A pneumatic pusher carries a plate on its round piston rod, which could spin. A second rod, 12 mm stainless, is fixed to the plate parallel to the piston rod and 42 mm from it. It slides 250 mm out and back through a steel bracket at each carton, nine times a minute.

Design the guide for this second rod. The bracket is 6 mm thick with an 18 mm hole. The piston rod already guides the plate in every other direction, and the two rods won't be perfectly parallel. The load is at most the 8 N that the plate and this rod weigh together. At full stroke the rod's tail reaches 26 mm behind the bracket's front face. Card dust is present. We build 120 machines a year, with one guide in each.

The guide must stop rotation and do nothing else. A close fit would make it fight the piston rod whenever the two aren't parallel, so I bore it to 12.3 mm. Even that play lets the plate turn only about 0.15 / 42 rad, or 0.2°, each way.

Phosphor bronze on the stainless rod tolerates dust and poor greasing, and 8 N hardly wears it. It is turned from bar.

The bracket offers only 6 mm of hole, so the bush is 20 mm long in all. A 3 mm flange, 22 mm across, stops it on the front face as it is pressed in, and the body passes through and stands 11 mm out behind. The rod still passes right through it at full stroke, with its tail 9 mm beyond the end. The body is 18.04 mm for the press fit, with a 0.5 mm chamfer to start it.

CAD program (FreeCAD, mm):

```python
"""Steady bush. Its bore is wide, since the rod only keeps the plate from turning."""

import FreeCAD as App
import Part
from FreeCAD import Vector

PRESS = 0.04
LEAD_IN = 0.5
STEADY_D = 12
STEADY_BUSH = (18, 20)

outside, length, bore = (STEADY_BUSH[0] + PRESS) / 2, STEADY_BUSH[1], STEADY_D / 2 + 0.15
top = length - 3

profile = [
    (bore, -3 + 0.3),
    (bore + 0.3, -3),
    (11 - 0.3, -3),
    (11, -3 + 0.3),
    (11, 0),
    (outside, 0),
    (outside, top - LEAD_IN),
    (outside - LEAD_IN, top),
    (bore + 0.3, top),
    (bore, top - 0.3),
]
points = [Vector(r, 0, z) for r, z in profile]
face = Part.Face(Part.makePolygon(points + points[:1]))

result = face.revolve(Vector(0, 0, 0), Vector(0, 0, 1), 360)
Part.show(result)
```
